The open end of a gripper's cylinder needs an insert that guides the piston rod and holds the air in. It slides into a 21.97 mm bore and rests on a flat washer, whose face is the datum. At 10.2 mm above the washer the bore narrows to 20 mm, and the insert must stay below that shoulder.

The rod is 9.97 mm and moves 7.25 mm. Use these bought items: a wrapped bush 10 × 12 × 6, a U-cup 10 × 14 × 2.8 that stands on the washer with its lips upward, and an O-ring 19.5 × 1.5 for the outside.

Air at up to 0.7 MPa enters the bore through a 2.2 mm hole centred 12.3 mm above the washer, and the insert must not cover it. At the end of each opening stroke the piston's hub, 12.9 mm across, lands on top with up to 220 N. Quantity: 1,500 a year.

Seal and bush must share one axis, or the rod wears the lip on one side. I turn the part from 6061 and cut the outside, the groove and both seats in one chucking.

The stack gives the length. A 3 mm seat holds the 2.8 mm U-cup, 6 mm takes the bush, and a 1 mm lip closes the top, 10 mm in all. That ends 0.2 mm below the bore's shoulder, so the body bolted on under the washer meets the cylinder's face before the insert meets the shoulder, and 1.2 mm below the edge of the air hole. The rod hole in the lip is 10.5 mm, so apart from the seal only the bush touches the rod.

The piston hub lands on a ring between 11.1 and 12.9 mm, about 34 mm², so 220 N gives 6.5 MPa.

The O-ring groove has a 19.6 mm root and is 2 mm wide. In the 21.97 mm bore it leaves 1.19 mm for the 1.5 mm cord, a squeeze of 21%. The outside is 21.94 mm, an easy slide.

CAD program (CadQuery, mm):

```python
"""Rod cover."""

import cadquery as cq

EDGE = 0.3
CLOSE_PLAY = 0.03
SEAT_D = 22
ROD_COVER_H = 10
HARD_COAT = 0.03  # by which hard anodising closes the cylinder body's bore and holes
INSERT_D = SEAT_D - HARD_COAT - CLOSE_PLAY
ROD_HOLE_D = 10.5
ROD_SEAL_D = 14
ROD_SEAL_ROOM = 3
BUSH_D, BUSH_L = 12, 6  # seat for a wrapped bush to ISO 3547
COVER_GROOVE_D, COVER_GROOVE_W, COVER_GROOVE_Z = 19.6, 2, 7

ROD_COVER_OUTSIDE = [(INSERT_D / 2, 0), (INSERT_D / 2, ROD_COVER_H - EDGE), (INSERT_D / 2 - EDGE, ROD_COVER_H)]
ROD_COVER_INSIDE = [(ROD_SEAL_D / 2 + EDGE, 0), (ROD_SEAL_D / 2, EDGE), (ROD_SEAL_D / 2, ROD_SEAL_ROOM), (BUSH_D / 2 + EDGE, ROD_SEAL_ROOM), (BUSH_D / 2, ROD_SEAL_ROOM + EDGE),
                    (BUSH_D / 2, ROD_SEAL_ROOM + BUSH_L), (ROD_HOLE_D / 2, ROD_SEAL_ROOM + BUSH_L), (ROD_HOLE_D / 2, ROD_COVER_H - EDGE), (ROD_HOLE_D / 2 + EDGE, ROD_COVER_H)]

groove = (
    cq.Workplane("XY", origin=(0, 0, COVER_GROOVE_Z - COVER_GROOVE_W / 2))
    .circle(SEAT_D)
    .circle(COVER_GROOVE_D / 2)
    .extrude(COVER_GROOVE_W)
)

cover = (
    cq.Workplane("XZ")
    .polyline(ROD_COVER_OUTSIDE + ROD_COVER_INSIDE[::-1])
    .close()
    .revolve(360, (0, 0, 0), (0, 1, 0))
    .cut(groove)
)

result = cover
```
